- Lines the eye of a folding propeller blade, where it swings on its pivot.
- Pivot: a hardened shoulder screw, 6 mm across.
- Blade: glass-filled nylon. Its eye is 26 mm across and 8 mm high, and is moulded to suit the bush.
- Above and below lie friction washers, 12 mm across. They leave 8.05 mm of height for blade and bush.
- Load: about 1.9 kN of centrifugal pull at 3,800 rpm.
- Motion: up to 93 degrees each way when the blade is folded; otherwise small swings.
- Outdoors, in rain and spray mist.
- 1,440 a year.

The pull of 1.9 kN would press the 6 mm screw on the nylon with 1,900 / (6 x 8) = 40 MPa at top speed, and damp nylon creeps. A metal ring spreads it. At 13 mm outside, the pressure on the blade falls to 1,900 / (13 x 8) = 18 MPa, and more than 6 mm of nylon is left round it.

The 13 mm also exceeds the 12 mm washers, so these rub on metal all round and not on the joint with the blade.

I turn it from 7075 bar, which is light and strong enough for 40 MPa. The bore is 6.05 when finished, for a free swing, and hard anodising guards it against wear and spray. Half of the layer grows inward, so 30 µm of it takes 0.03 off the diameter, and the bore is reamed to 6.08 first. The length is 8 mm, flush with the eye, which leaves the washers their height. The outside is plain, for bonding in the eye.

CAD program (CadQuery, mm):

```python
"""Blade bush. Bonded in a blade's eye; it spreads the pivot's load on the nylon."""

import cadquery as cq

RUNNING = 0.05
PIVOT_D = 6
EYE_H = 8
BLADE_BUSH = 13

bore = PIVOT_D + RUNNING
outside = BLADE_BUSH
height = EYE_H

ring = cq.Workplane("XY").circle(outside / 2).circle(bore / 2).extrude(height)

result = ring
```
